- Job: the end tank of a brazed aluminium radiator that carries both hose ports and the fill port.
- Datum: lower end, open mouth, mid-thickness.
- Header plate in the mouth: 22.92 x 113.92 x 2.5 mm, centred on the height.
- A flat plate, 3 mm thick, closes each end, cut to suit the tank.
- A 2.5 mm partition crosses it at mid-height.
- Three turned ports on the front face, 9.75 mm from the mouth, at heights 9, 32 and 88 mm. Spigots are 7.92 mm across and 2.5 long; the largest shoulder is 13 mm.
- The core is 120 mm high and 27 thick. The tank may not stand proud of either, nor reach over 25 mm past the header's outer face.
- All joints are furnace-brazed together. Inside: glycol and water, tested at 2 bar.
- 10,000 a year.

The section is the same over the whole height, so I saw the tank from an extruded channel of 6063, which survives brazing and can be aged afterwards. A casting alloy would start to melt.

Walls are 2.5 mm. At 2 bar the 22 mm back wall, taken as a clamped strip, sees 0.2 x 22² / (2 x 2.5²) = 8 MPa. The thickness also matches the ports' spigots.

The mouth is milled 23 mm wide and 2.5 deep, which leaves a 0.5 mm ledge on each side for the header. Both ends get seats 3 mm deep with the same ledge, so the plates cannot drop in before the braze sets.

The channel is 19.5 mm deep. That leaves a flat face round the 13 mm shoulders, and 14.5 mm of free depth behind the header for coolant to spread to the tubes. The three holes are 8.0 mm, 0.04 mm clear all round for the braze.

The part in FreeCAD (millimetres):

```python
"""Port tank."""

import FreeCAD as App
import Part
from FreeCAD import Vector

RAD_H = 120
RAD_T = 27
PORT_L = 19.5
TANK_WALL = 2.5
TANK_R = 1.5
CORNER_R = 1.2
HEADER_T, LID_T, LEDGE = 2.5, 3, 0.5  # headers and caps lie on ledges, in seats that are milled to size
TANK_IN = RAD_T - 2 * TANK_WALL
PORT_X, PORT_ZS, FILL_Z, SPIGOT_D = (HEADER_T + PORT_L - TANK_WALL) / 2, (88, 32), 9, 8


def rounded_box(length, width, height, radius):
    """A box from x = 0, centred on y, with its upright edges at the far end rounded."""
    box = Part.makeBox(length, width, height, Vector(0, -width / 2, 0))
    edges = [
        e for e in box.Edges
        if all(abs(v.X - length) < 1e-6 for v in e.Vertexes) and e.BoundBox.ZLength > height / 2
    ]
    return box.makeFillet(radius, edges)


def tank_room(length, height, out=0):
    """The inside of a tank of that length, from its mouth at x = 0, and larger by out."""
    return rounded_box(length - TANK_WALL + out, TANK_IN + 2 * out, height, TANK_R + out)


def tank_channel(length):
    channel = rounded_box(length, RAD_T, RAD_H, CORNER_R).cut(tank_room(length, RAD_H))
    seat_w = TANK_IN + 2 * LEDGE
    header_seat = Part.makeBox(HEADER_T, seat_w, RAD_H, Vector(0, -seat_w / 2, 0))
    channel = channel.cut(header_seat)
    for z in (0, RAD_H - LID_T):
        channel = channel.cut(tank_room(length, LID_T, LEDGE).translated(Vector(0, 0, z)))
    return channel


ports = [
    Part.makeCylinder(SPIGOT_D / 2, 2 * TANK_WALL, Vector(PORT_X, -RAD_T / 2, z), Vector(0, 1, 0))
    for z in (*PORT_ZS, FILL_Z)
]

result = tank_channel(PORT_L).cut(ports).removeSplitter()
Part.show(result)
```
